- Holds a 150 g battery pack down in the sealed chamber of a handheld pool vacuum, through knocks and carrying.
- Datum: the plane of two boss ends, midway between them.
- Bosses: 6.4 mm across at their ends, 74 mm apart, with pilot holes for 2.9 mm tapping screws.
- Pack: 55.8 mm wide between the bosses, 69 mm long; its back stands 15.1 mm above the datum.
- A foam pad, 50 by 16 by 3 mm, goes between pack and strap and should be squeezed by about 1 mm.
- Leads pass 21 mm above the datum.
- Dry; the pack must come out for replacement.
- Yearly need: 20,000.

The strap bridges the pack between two fixed screws, under leads that leave 21 mm of height. That gives a hat shape. ABS is stiff and tough enough for a dry part with a light load, and injection moulding forms feet, legs and screw holes together.

- The underside of the top is 17.2 mm above the bosses. That leaves 2.1 mm for the 3 mm pad and squeezes it by 0.9 mm.
- With a 2.2 mm wall the top ends at 19.4 mm, clear of the leads.
- The legs stand 0.9 mm off the pack on each side, so a pack slightly over width still fits.
- The strap is 17.9 mm wide at the feet and, with draft, 17.5 mm at the top, so it carries the 16 mm pad fully.
- The feet have 3.2 mm holes for the screws.
- The outer corners are rounded to 3 mm and the inner ones to 1 mm, which keeps the wall near even round the bend.

CAD program (build123d, mm):

```python
"""Battery strap."""

import math
from functools import cache
from build123d import *

DRAFT = 1.0
LEAST_DRAFT = 0.6
CELL_D = 18.6
PACK_Y = -71.5
PAD, PAD_SQUEEZE = (50, 16, 3), 0.9  # foam pad between pack and strap, and how far it is squeezed
STRAP_SCREW_X, STRAP_Y, STRAP_W, STRAP_PLAY = 37, -75, 18, 0.9


def slope(angle):
    return math.tan(math.radians(angle))


def outline(points, inset=0):
    """A face in the XY plane through corners (x, y) or (x, y, radius), moved in by inset."""
    if sum(a[0] * b[1] - b[0] * a[1] for a, b in zip(points, points[1:] + points[:1])) < 0:
        points = points[::-1]
    spots, corners, edges = [Vector(*p[:2]) for p in points], [], []
    for before, spot, after, point in zip(spots[-1:] + spots, spots, spots[1:] + spots[:1], points):
        a, b = (spot - before).normalized(), (after - spot).normalized()
        spot = spot + Vector(-a.Y - b.Y, a.X + b.X) * (inset / (1 + a.dot(b)))
        turn = math.atan2(a.cross(b).Z, a.dot(b))
        radius = point[2] - inset * math.copysign(1, turn) if len(point) > 2 else 0
        leg = radius * math.tan(abs(turn) / 2)
        corners.append((spot - a * leg, spot + (b - a).normalized() * (radius / math.cos(turn / 2) - radius), spot + b * leg) if radius > 0 else (spot,))
    for corner, following in zip(corners, corners[1:] + corners[:1]):
        if len(corner) == 3:
            edges.append(Edge.make_three_point_arc(*corner))
        edges.append(Edge.make_line(corner[-1], following[0]))
    return Face(Wire(edges))


def oblong(x0, x1, y0, y1, radius=0):
    return [(*p, radius) if radius else p for p in ((x0, y0), (x1, y0), (x1, y1), (x0, y1))]


def at_y(y):
    return Plane.XZ.offset(-y)


def at_z(z):
    return Plane.XY.offset(z)


def spanned(*faces, ruled=True):
    return Solid.make_loft([face.outer_wire() for face in faces], ruled)


def drafted(points, plane, height, angle=DRAFT):
    """An outline raised from a plane, leaning in by the draft angle."""
    return spanned(plane * outline(points), plane.offset(height) * outline(points, abs(height) * slope(angle)))


@cache
def make_battery_strap():
    """A hat over the battery and its pad; z is its height above the bosses."""
    inner, top = 1.5 * CELL_D + STRAP_PLAY, STRAP_Y - PACK_Y + CELL_D + PAD[2] - PAD_SQUEEZE
    half = [(inner + 0.3, 0), (STRAP_SCREW_X + 4.5, 0), (STRAP_SCREW_X + 4.5, 2.2), (inner + 2.5, 2.2, 1), (inner + 2.2, top + 2.2, 3)]
    with BuildPart() as strap:
        section = [(-inner, top, 1), (inner, top, 1), *half, *((-p[0], *p[1:]) for p in half[::-1])]
        extrude(at_y(STRAP_W / 2) * outline(section), STRAP_W)
        add(drafted(oblong(-45, 45, -STRAP_W / 2 + 0.05, STRAP_W / 2 - 0.05), at_z(0), 25, LEAST_DRAFT), mode=Mode.INTERSECT)
        with Locations(*((x, 0, 2.2) for x in (-STRAP_SCREW_X, STRAP_SCREW_X))):
            Hole(1.6, 2.2)
    return strap.part


result = make_battery_strap()
```
